- Joins a rubber foot to the underside of a hand-held saw, so that the saw can stand on it.
- Datum: blade centre; x rearward, y up, z square to the blade.
- Chassis: flat seat at y = -159, x = 104 to 147, z = -25 to 4. M5 threads, 9 deep, at x = 141, z = -6 and -18.
- A removable cover ends at y = -158.7 beyond z = 4 and must come off with the bracket in place.
- Foot: hangs on a steel pin 8.03 mm thick and 160 long, centred at (128, -174, 0). The pin must not turn or wander.
- The foot's inner faces lie at z = ±30.5; its flap passes below, from (122, -184) to (150, -180).
- Load: 160 N upward on the foot's outer edge, at z = 88 or -88.
- Mud, water and knocks; 3,000 needed a year.

The load comes up far to one side, so the pin needs a long hold. The bracket is 60 mm wide, which leaves 0.5 mm to the foot on each side. The pin's holes are reamed to 8.00 mm from both ends, so the 8.03 mm pin sits tight. An 8 mm slot in the middle parts them into two seats of 26 mm.

One cross-section serves for everything, so the piece is sawn from a 6063-T6 extrusion, slotted, drilled and powder-coated. A casting would need a die for no gain in shape.

At least 4 mm of metal surrounds the pin. Behind it a 6 mm flange takes the two M5 screws, with their heads just clear of the thick part. In the worst case, 160 N at z = 88, the farther screw pulls with about 500 N, which is little for an M5. The top face is flat at y = -159, so the cover slides out past it.

CAD program (FreeCAD, mm):

```python
"""Foot bracket."""

import FreeCAD as App
import Part
from FreeCAD import Vector

SEAT_Y = 159
BRACKET_X, BRACKET_SCREWS_Z = 141, (-6, -18)
FOOT_PIN = (128, -174)
FOOT_BRACKET_L = 60
FOOT_BRACKET = [(108, -170, 1), (119, -170, 1), (119, -183, 8), (136, -183, 8), (136, -165, 0.5), (148, -165, 1), (148, -SEAT_Y, 0), (112, -SEAT_Y, 0), (108, -162, 1)]

FOOT_SLOT, FOOT_SLOT_Y = 8, -170

points = [Vector(x, y, -FOOT_BRACKET_L / 2) for x, y, _ in FOOT_BRACKET]
profile = Part.Face(Part.makePolygon(points + points[:1]))
bracket = profile.extrude(Vector(0, 0, FOOT_BRACKET_L))
for x, y, radius in FOOT_BRACKET:
    if radius:
        corner = [
            edge
            for edge in bracket.Edges
            if all(abs(v.X - x) < 1e-4 and abs(v.Y - y) < 1e-4 for v in edge.Vertexes)
        ]
        bracket = bracket.makeFillet(radius, corner)

slot = Part.makeBox(50, FOOT_SLOT_Y + 190, FOOT_SLOT, Vector(100, -190, -FOOT_SLOT / 2))
screws = [
    Part.makeCylinder(5.5 / 2, 8, Vector(BRACKET_X, -165, z), Vector(0, 1, 0))
    for z in BRACKET_SCREWS_Z
]
pin = Part.makeCylinder(8 / 2, FOOT_BRACKET_L, Vector(*FOOT_PIN, -FOOT_BRACKET_L / 2))

result = bracket.cut(slot)
for screw in screws:
    result = result.cut(screw)
result = result.cut(pin).removeSplitter()
Part.show(result)
```
